- Job: one piece that serves as both the waist and the head of a 1.25 kg walking robot. 1,000 a year.
- Datum: middle of the back wall's outer face; x along the piece, depth measured from that face.
- As waist: two hip servo horns (20 mm across, four M3 on a 14 mm circle) bolt under one side at x = ±34.5, depth 31. Two shoulder servo holders bolt to the opposite side on the same axes. The horns' centre screws, heads 5.7 mm across, are driven through that side.
- A controller board hangs inside from three M3 screws: x = 7, depth 31, and x = ±13.5, depth 9.
- Two cable ties, 2.5 mm wide, hold the legs' leads to the horns' side, through holes at x = ±13.5, depth 38.
- As head: two neck brackets bolt to the back wall at x = ±34.5. A button panel 24 mm wide sits inside, on two M3 posts screwed to the back wall at x = 0 and x = -34.5, each 7 mm off the wall's middle line; its stop button reaches depth 41 and must not stand proud.
- Load: 12.3 N on one hip, acting up to 36 mm beside its axis. Indoors, with falls.

The head sets the section. A 24 mm panel needs 25 mm between the sides, so 29 outside in 2 mm sheet. A button at 41 mm asks for sides 43 deep, which also hold the hole groups at 31.

An open channel does both jobs: it is laser-cut from 5052-H32 and bent twice. At 25 mm wide and 41 deep inside, it leaves little room for a punch, so the sides are folded over a mandrel.

Each face has three groups 34.5 mm apart, an 8 mm bore with four M3 holes; the bore lets the centre screws through. The outermost holes end 43.1 mm from the middle, so the length is 90. In the back wall the holes come within 1.9 mm of the bends, and are drilled after folding.

Even with both levers of the weight added, on the horn's 20 mm width alone, the side sees 12.3 x (27 + 36) / (20 x 2² / 6) = 58 MPa, under a third of yield. The two board holes are in one side only.

The model, in OpenSCAD:

```openscad
// Beam.

$fn = 96;

T = 2;
BEND_R = 2;
BEND = BEND_R + T;  // outer face to the end of a bend
BORE = 8;
BOLT_CIRCLE = 14;
BOLT_HOLE = 3.2;
BEAM_L = 90;
BEAM_W = 29;
BEAM_H = 43;
BEAM_PITCH = 34.5;
BEAM_ROW = 31;  // web to the flanges' hole groups
BEAM_SPARE = 13.5;  // middle to the two single holes
BEAM_CORNER = 7;
BEAM_MOUNT = 9;  // web to the two holes for the controller, in one flange only
BEAM_GROUPS = [-BEAM_PITCH, 0, BEAM_PITCH];
BEAM_SPARES = [for (side = [-1, 1]) [side * BEAM_SPARE, BEAM_ROW + BOLT_CIRCLE / 2]];
BEAM_MOUNTS = [for (side = [-1, 1]) [side * BEAM_SPARE, BEAM_MOUNT]];
eps = 0.01;

// A bore with four bolt holes round it.
module hole_group() {
    circle(d = BORE);
    for (a = [0 : 90 : 270])
        rotate(a) translate([BOLT_CIRCLE / 2, 0]) circle(d = BOLT_HOLE);
}

module rounded_rectangle(width, height, r) {
    offset(r = r) offset(delta = -r) square([width, height], center = true);
}

// The section of the bent sheet, standing on its outer face; the side outline trims it to a U.
module channel(width, height) {
    translate([0, height]) difference() {
        rounded_rectangle(width, 2 * height, BEND);
        rounded_rectangle(width - 2 * T, 2 * (height - T), BEND_R);
    }
}

// The beam seen from the side, with its flanges' upper corners rounded.
module side_outline() {
    hull() {
        translate([-BEAM_L / 2, -eps]) square([BEAM_L, T]);
        for (side = [-1, 1])
            translate([side * (BEAM_L / 2 - BEAM_CORNER), BEAM_H - BEAM_CORNER])
                circle(BEAM_CORNER);
    }
}

module beam() {
    difference() {
        intersection() {
            rotate([90, 0, 90])
                linear_extrude(BEAM_L + 2 * eps, center = true)
                    channel(BEAM_W, BEAM_H);
            rotate([90, 0, 0])
                linear_extrude(BEAM_W + 2 * eps, center = true)
                    side_outline();
        }

        // holes in the web
        translate([0, 0, -eps])
            linear_extrude(T + 2 * eps)
                for (x = BEAM_GROUPS) translate([x, 0]) hole_group();

        // holes through both flanges
        rotate([90, 0, 0])
            linear_extrude(BEAM_W + 2 * eps, center = true) {
                for (x = BEAM_GROUPS) translate([x, BEAM_ROW]) hole_group();
                for (p = BEAM_SPARES) translate(p) circle(d = BOLT_HOLE);
            }

        // holes for the controller
        rotate([90, 0, 0])
            linear_extrude(BEAM_W / 2 + eps)
                for (p = BEAM_MOUNTS) translate(p) circle(d = BOLT_HOLE);
    }
}

beam();
```
